- Keeps a timing belt from running off the output pulley of a robot's base joint. One goes on each end of the pulley.
- Pulley: 90 teeth, 5GT; tips at a radius of 71.05 mm, tooth roots at 69.1. Its rim is hollow inside a radius of 66 mm, where strain gauges must stay reachable; the hollow's edges are broken by 0.4 mm.
- Belt: 30 mm wide; its back runs 1.9 mm above the tips. The pulley's teeth are 31 mm wide.
- Beyond one end of the teeth, a wheel of another shaft passes at 2 mm; beyond the other, a fixed plate lies at 2.5 mm.
- Fixed posts stand outside a radius of 85 mm.
- Load: the belt's light sideways drift. Slow turning, dry room.
- 60 a year.

With a wheel passing 2 mm from the teeth, the flange has to be thin. A ring of 0.5 mm sheet leaves 1.5 mm there and 2 mm to the plate on the other side.

It is lasered from 5052. At 60 a year a flat ring needs no tool, and turning the flange in one with the pulley would block the hob that cuts the teeth.

The outside diameter is 146 mm, a radius of 73: about 2 mm over the tooth tips and level with the belt's back, so the belt cannot climb over it.

The 132 mm hole matches the hollow of the rim and leaves the gauges open. The ring is bonded to the rim's end. Between the hollow's broken edge and the tooth roots that gives a land 2.7 mm wide, or π × (69.1² − 66.4²) = 1,150 mm² of glue, ample for a belt that only brushes the flange.

The model, in build123d:

```python
"""J1 belt flange."""

import math
from collections import defaultdict, namedtuple
from types import SimpleNamespace as Sizes
from build123d import *

SHOULDER_OFFSET = 135
ELBOW_OFFSET = 100
SLIP = 0.04  # off a pilot's diameter
PITCH = {2: 0.4, 2.5: 0.45, 3: 0.5, 4: 0.7, 5: 0.8, 6: 1, 20: 1.5}
GT2 = Sizes(name="2GT", pitch=2, line=0.25, back=0.76, deep=0.75, groove=0.56, corner=0.15)
GT3 = Sizes(name="3GT", pitch=3, line=0.38, back=1.27, deep=1.15, groove=0.9, corner=0.3, idler=10)
GT5 = Sizes(name="5GT", pitch=5, line=0.57, back=1.88, deep=1.95, groove=1.5, corner=0.6, idler=15)
BELT_FLANGE = Sizes(thick=0.5, over=2)
MR95 = Sizes(name="MR95", d=5, D=9, B=3, grams=0.6, flange=0)
MR126 = Sizes(name="MR126", d=6, D=12, B=4, grams=2, flange=0)
MR148 = Sizes(name="MR148", d=8, D=14, B=4, grams=2, flange=0)
B6800 = Sizes(name="6800", d=10, D=19, B=5, grams=5, flange=0)
B6805 = Sizes(name="6805", d=25, D=37, B=7, grams=22, flange=0)
B6807 = Sizes(name="6807", d=35, D=47, B=7, grams=29, flange=0)
B6808 = Sizes(name="6808", d=40, D=52, B=7, grams=33, flange=0)
B6810 = Sizes(name="6810", d=50, D=65, B=7, grams=52, flange=0)
B6816 = Sizes(name="6816", d=80, D=100, B=10, grams=150, flange=0)
F698 = Sizes(name="F698", d=8, D=19, B=6, grams=8, flange=22)
F6900 = Sizes(name="F6900", d=10, D=22, B=6, grams=11, flange=25)
MOTOR_25 = Sizes(name="25", d=25, long=15, rotor=14, bore=6, watts=50, torque=0.063, grams=(18, 7))
MOTOR_38 = Sizes(name="38", d=38, long=15, rotor=22, bore=7, watts=50, torque=0.2, grams=(55, 25))
MOTOR_38L = Sizes(name="38L", d=38, long=22, rotor=22, bore=9, watts=100, torque=0.23, grams=(75, 35))
MOTOR_50 = Sizes(name="50", d=50, long=18, rotor=29, bore=7, watts=150, torque=0.42, grams=(110, 45))
MOTOR_69 = Sizes(name="69", d=69, long=22, rotor=41, bore=9, watts=150, torque=0.65, grams=(210, 100))
ENCODER = Sizes(name="Motor encoder", d=37, long=7, screws=(3, 14.5), thread=6.5)
SMALL_ENCODER = Sizes(name="Small motor encoder", d=24, long=6, screws=(2, 9), thread=4.5)
BRAKE_HUB, SMALL_BRAKE_HUB = Sizes(square=12, long=5, d=7, flat=3), Sizes(square=8, long=4, d=5, flat=2.2)
BRAKE_26 = Sizes(d=26, long=14, bore=12, hub=SMALL_BRAKE_HUB, encoder=SMALL_ENCODER, torque=0.06, screws=(2, 11), grams=30)
BRAKE_39 = Sizes(d=39, long=14, bore=19, hub=BRAKE_HUB, encoder=SMALL_ENCODER, torque=0.25, screws=(2.5, 16.5), grams=80)
BRAKE_48 = Sizes(d=48, long=14, bore=19, hub=BRAKE_HUB, encoder=ENCODER, torque=0.5, screws=(3, 21), grams=125)
BRAKE_56 = Sizes(d=56, long=15, bore=22, hub=BRAKE_HUB, encoder=ENCODER, torque=0.8, screws=(3, 25), grams=180)
Stage = namedtuple("Stage", "belt pinion wheel width idler_at idler_press idler_side", defaults=(0, 0, 0))
J1 = Sizes(
    name="J1", gap=27, sheet=3, main=B6816, small=F698, motor=MOTOR_50, brake=BRAKE_48, lip=2, seat_screws=(4, 6),
    bore=53, ends=(-37, 54), end_screws=(5, 8, 34.5), collar=(4, 6, 46), spoke=7, skirt=5, window=6, head=165,
    shafts=[(26, -91.4), (88, -74), (92, -6)],
    stages=[Stage(GT5, 18, 90, 30), Stage(GT3, 16, 64, 15, 18, 5.8, -1), Stage(GT3, 16, 64, 15, 25, 9.7, 1)],
    post=(14, 5), posts=[(-84, -40), (-30, -92), (80, 52), (-10, 92), (-80, 52)], wall=None, foot=None, cover_screws=[],
    outline=[(-30, -92, 12), (26, -92, 25), (90, -76, 26), (96, -6, 24), (62, 98, 14), (-72, 98, 14), (-84, -40, 12)],
    boards=[(-48, 90), (30, 90)], guard=None)
J2 = Sizes(
    name="J2", gap=33, sheet=4, main=B6810, small=F6900, motor=MOTOR_69, brake=BRAKE_56, lip=3, seat_screws=(4, 4),
    bore=24, ends=(-58, 58), end_screws=(5, 6, 20), collar=(4, 8, 31), spoke=6, skirt=20, window=12, head=0,
    shafts=[(-109.5, 26.5), (-159, -43), (-173, 59)],
    stages=[Stage(GT5, 20, 80, 45), Stage(GT5, 18, 75, 12, 14, 8.7, -1), Stage(GT3, 16, 96, 9, 30, 9.3, 1)],
    wall=Sizes(y=95, thick=8, first=-202, pitch=29, ribs=5, screw=4), foot=None,
    cover_screws=[(-90, -70), (-190, -68), (-190, -28), (-118, 84)], tongue=70, neck=None,
    outline=[(-213, -95, 6), (-86, -95, 6), (-40, -69, -10), (0, 0, 60), (-40, 69, -10), (-86, 95, 6), (-213, 95, 6)],
    boards=[(-125, -26)], guard=Sizes(room=(6, -1, 53), port=(-78, -57)))
J4 = Sizes(
    name="J4", gap=24, sheet=3, main=B6808, small=F698, motor=MOTOR_50, brake=BRAKE_48, lip=1.5, seat_screws=(3, 4),
    bore=20, ends=(-45, 45), end_screws=(4, 6, 16), collar=(3, 8, 25), spoke=5, skirt=10, window=11, head=0,
    shafts=[(-101.7, 0), (-163, 0), (-263.5, 0)],
    stages=[Stage(GT5, 18, 62, 25), Stage(GT3, 16, 72, 15, 14, 9.3, 1), Stage(GT3, 16, 72, 15, 26, 8.9, 1)],
    wall=Sizes(y=42, thick=6, first=-290, pitch=32, ribs=7, screw=3), foot=Sizes(x=-298, thick=8, y=53, z=16, screw=5),
    cover_screws=[(-280, 50), (-180, 48), (-86, 42), (-280, -50), (-180, -48), (-86, -42)], tongue=55, neck=(-56, 40, 55),
    outline=[(-294, -44, 3), (-280, -50, 5), (-180, -48, 5), (-86, -42, 5), (-61, -46.5, -10), (-39, -46.5, -10), (0, 0, 50), (-39, 46.5, -10),
             (-61, 46.5, -10), (-86, 42, 5), (-180, 48, 5), (-280, 50, 5), (-294, 44, 3)],
    boards=[(-198, 0)], guard=Sizes(room=(0, 0, 48), port=(-66, -28)))
J6 = Sizes(
    name="J6", gap=19, sheet=3, main=B6805, small=F698, motor=MOTOR_38, brake=BRAKE_39, lip=1.5, seat_screws=(3, 4),
    bore=12, ends=(-39, 39), end_screws=(3, 4, 9.6), collar=(3, 4, 17.5), spoke=3.5, skirt=5, window=8, head=0,
    shafts=[(-84, 0), (-135, 0), (-229.5, 0)],
    stages=[Stage(GT3, 18, 81, 15), Stage(GT3, 16, 50, 6, 16, 4.9, 1), Stage(GT3, 16, 50, 6, 24, 4.5, 1)],
    wall=Sizes(y=37, thick=6, first=-258, pitch=27, ribs=7, screw=3), foot=Sizes(x=-266, thick=8, y=44, z=12, screw=4),
    cover_screws=[(-250, 45), (-170, 42), (-68, 36), (-250, -45), (-170, -42), (-68, -36)], tongue=47, neck=(-47, 32, 41),
    outline=[(-262, -39, 3), (-250, -45, 5), (-170, -42, 5), (-68, -36, 5), (-52, -38.5, -10), (-36, -38.5, -10), (0, 0, 42), (-36, 38.5, -10),
             (-52, 38.5, -10), (-68, 36, 5), (-170, 42, 5), (-250, 45, 5), (-262, 39, 3)],
    boards=[(-170, 0)], guard=Sizes(room=(0, 0, 40), port=(-55, -20.5)))
WEB = 5  # of a flexure pulley, and of the collar that carries it
FOLD_42 = Sizes(d=42, long=50, stages=2, ratio=49, rated=15, grams=420, shaft=10, pilot=24, front=(3, 17), rear=(3, 16), bearing=B6800, leg_screw=5,
                motor=MOTOR_38L, journal=MR148, brake=BRAKE_39, stage=Stage(GT3, 16, 16, 6), axle=6)
FOLD_28 = Sizes(d=28, long=47, stages=3, ratio=51, rated=4, grams=140, shaft=6, pilot=14, front=(2.5, 11.8), rear=(2.5, 10), bearing=MR126, leg_screw=3,
                motor=MOTOR_25, journal=MR95, brake=BRAKE_26, stage=Stage(GT2, 18, 18, 6), axle=4)
J3 = Sizes(
    name="J3", main=B6810, fold=FOLD_42, at=(55.5, -27.5), motor_at=(44.5, 36.1), slide=(0, 2.5), ear=8, feet=[(24.5, -40), (24.5, 76)], stage=Stage(GT5, 20, 54, 30), spoke=5, skirt=0, bore=23,
    end_screws=(5, 6, 19.5), rear=-26.5, front=16.5, half=37, retainer=(4, [(-30, 30), (-30, -30), (24, -36), (17, 36)]), pitch=J2, offset=SHOULDER_OFFSET,
    band=Sizes(along=(-19, -7), high=5, seats=(68, 41)), board=(-44, 0), flange=(122, 58, 72, 94), link=J4)
J5 = Sizes(
    name="J5", main=B6807, fold=FOLD_28, at=(40.5, -14.5), motor_at=(38.7, 15.5), slide=(0, 2.5), ear=8, feet=[(22, -103), (19, 90)], stage=Stage(GT3, 20, 64, 20), spoke=3.5, skirt=0, bore=13,
    end_screws=(4, 4, 13.2), rear=-16.5, front=24.5, half=27, retainer=(3, [(-21.5, 21.5), (-19, -23.5), (19, -23.5), (15, 26)]), pitch=J4, offset=ELBOW_OFFSET,
    band=Sizes(along=(-10, 14), high=36, seats=(27, 27)), board=(-32.5, -4), flange=(100, 55, 74, 76), link=J6)
J7 = Sizes(
    name="J7", main=B6805, fold=FOLD_28, at=(-37, -15), motor_at=(-37.5, 15), slide=(-120, 3), ear=2.5, feet=[(18, -94), (18, 90)], stage=Stage(GT3, 20, 56, 15), spoke=3.5, skirt=5.5, bore=12,
    end_screws=(3, 4, 9.2), front=25.5)
FOLDED = (J3, J5, J7)
PULLEY_LIFT = 1  # over the housing's face
PILOT = 1.5
LIP = 2  # in front of a roll unit's bearings


def polar(r, degrees, centre=(0, 0)):
    return centre[0] + r * math.cos(math.radians(degrees)), centre[1] + r * math.sin(math.radians(degrees))


def heading(a, b):
    return math.degrees(math.atan2(b[1] - a[1], b[0] - a[0]))


def bolt_circle(r, count, start=None, centre=(0, 0)):
    return [polar(r, (180 / count if start is None else start) + 360 * k / count, centre) for k in range(count)]


def around(wheels):
    """The face inside a string laid anticlockwise round circles (x, y, r); a negative radius presses in from outside."""
    normals = [heading(a, b) - math.degrees(math.acos((a[2] - b[2]) / math.dist(a[:2], b[:2]))) for a, b in zip(wheels, wheels[1:] + wheels[:1])]
    with BuildSketch() as sketch:
        with BuildLine():
            for k, (a, b) in enumerate(zip(wheels, wheels[1:] + wheels[:1])):
                on, off = normals[k - 1], normals[k]
                wrap = (off - on) % 360 if a[2] > 0 else -((on - off) % 360)
                if a[2]:
                    ThreePointArc(polar(a[2], on, a), polar(a[2], on + wrap / 2, a), polar(a[2], off, a))
                Line(polar(a[2], off, a), polar(b[2], off, b))
        make_face()
    return sketch.sketch


def rounded(points):
    """An anticlockwise polygon of corners (x, y) or (x, y, radius)."""
    wheels = []
    for before, here, after in zip(points[-1:] + points[:-1], points, points[1:] + points[:1]):
        turn = (heading(here, after) - heading(before, here) + 180) % 360 - 180
        r = math.copysign(here[2], turn) if len(here) > 2 else 0
        wheels.append((*polar(r / math.cos(math.radians(turn / 2)), heading(before, here) + turn / 2 + 90, here), r))
    return around(wheels)


def disc(d, at=(0, 0)):
    with BuildSketch() as sketch:
        with Locations(at):
            Circle(d / 2)
    return sketch.sketch


def pad(sketch, start, end, plane=Plane.XY, mode=Mode.ADD):
    """Extrudes a sketch, or several, between two heights over a plane."""
    faces = [plane.offset(start) * f for s in (sketch if isinstance(sketch, list) else [sketch]) for f in s.faces()]
    extrude(faces, amount=abs(end - start), dir=plane.z_dir * math.copysign(1, end - start), mode=mode)


def spun(points, mode=Mode.ADD):
    revolve(Plane.XZ * rounded(points), Axis.Z, mode=mode)


def core_size(d):
    return round(d - PITCH[d], 2)


def drill(holes):
    """Cuts drilled holes with their points, and threads at their major diameter."""
    kinds = defaultdict(list)
    for h in holes:
        kinds[h.d, h.depth, h.tap, h.sink].append(Plane(h.at, z_dir=h.along).location)
    for (d, depth, tap, sink), places in kinds.items():
        r = (core_size(d) if tap else d) / 2
        mouth = [(sink / 2, 0), (d / 2, (sink - d) / 2)] if sink else [(d / 2, 0)]
        with BuildPart(mode=Mode.PRIVATE) as tool:
            spun([(0, 0), *mouth, *([(d / 2, tap), (r, tap)] if tap else []), (r, depth), (0, depth + 0.6 * r)])
        with Locations(*places):
            add(tool.part, mode=Mode.SUBTRACT)


def tooth_form(belt, teeth):
    tip = tip_radius(belt, teeth)
    return Sizes(belt=belt, teeth=teeth, tip=tip, root=tip - belt.deep)


def tip_radius(belt, teeth):
    return round(teeth * belt.pitch / (2 * math.pi) - belt.line, 2)


def flat_piece(sketch, start, end, holes=()):
    with BuildPart() as piece:
        pad(sketch, start, end)
        drill(holes)
    return piece.part


def pierced(sketch, openings):
    with BuildSketch() as result:
        add(sketch)
        add([f for s in openings for f in s.faces()], mode=Mode.SUBTRACT)
    return result.sketch


def collar_radius(box):
    return box.collar[2] + box.collar[0]


def flexure(drive):
    """An output pulley's sizes: its rim hangs on four spokes, two of them gauged. z = 0 under the web."""
    geared = drive in FOLDED
    stage, d = drive.stage if geared else drive.stages[0], drive.main.d
    form, low, high = tooth_form(stage.belt, stage.wheel), -drive.skirt, stage.width + 1 - drive.skirt
    rim = math.floor(2 * (form.root - 3)) / 2
    bore = [d + SLIP, shaft_end(drive) - drive.front - PULLEY_LIFT, drive.bore + (-2 if drive is J7 else 3)] if geared else [d + 3]
    if drive.skirt:
        profile = [low, 2 * form.tip, high], [low, 2 * rim, 0, *bore, WEB, 2 * rim, high]
    else:
        boss = SLIP - PULLEY_LIFT - LIP  # a roll unit's bearings lie between this boss and the shaft's shoulder
        profile = [boss, d + 3.5, 0, 2 * form.tip, high], [boss, *bore, WEB, 2 * rim, high]
    size, count, r = drive.end_screws if geared else drive.collar
    return Sizes(form=form, teeth=(low, high), rim=rim, hub=d / 2 + 2 if geared else collar_radius(drive) + 0.5, spoke=drive.spoke, profile=profile, screws=bolt_circle(r, count), size=size)


def belt_flange_outline(drive):
    f = flexure(drive)
    return pierced(disc(round(2 * (f.form.tip + BELT_FLANGE.over))), [disc(2 * f.rim)])


def shaft_end(drive):
    return drive.front + PILOT + (PULLEY_LIFT if drive.skirt else 0)


drive = J1

result = flat_piece(belt_flange_outline(drive), 0, BELT_FLANGE.thick)
```
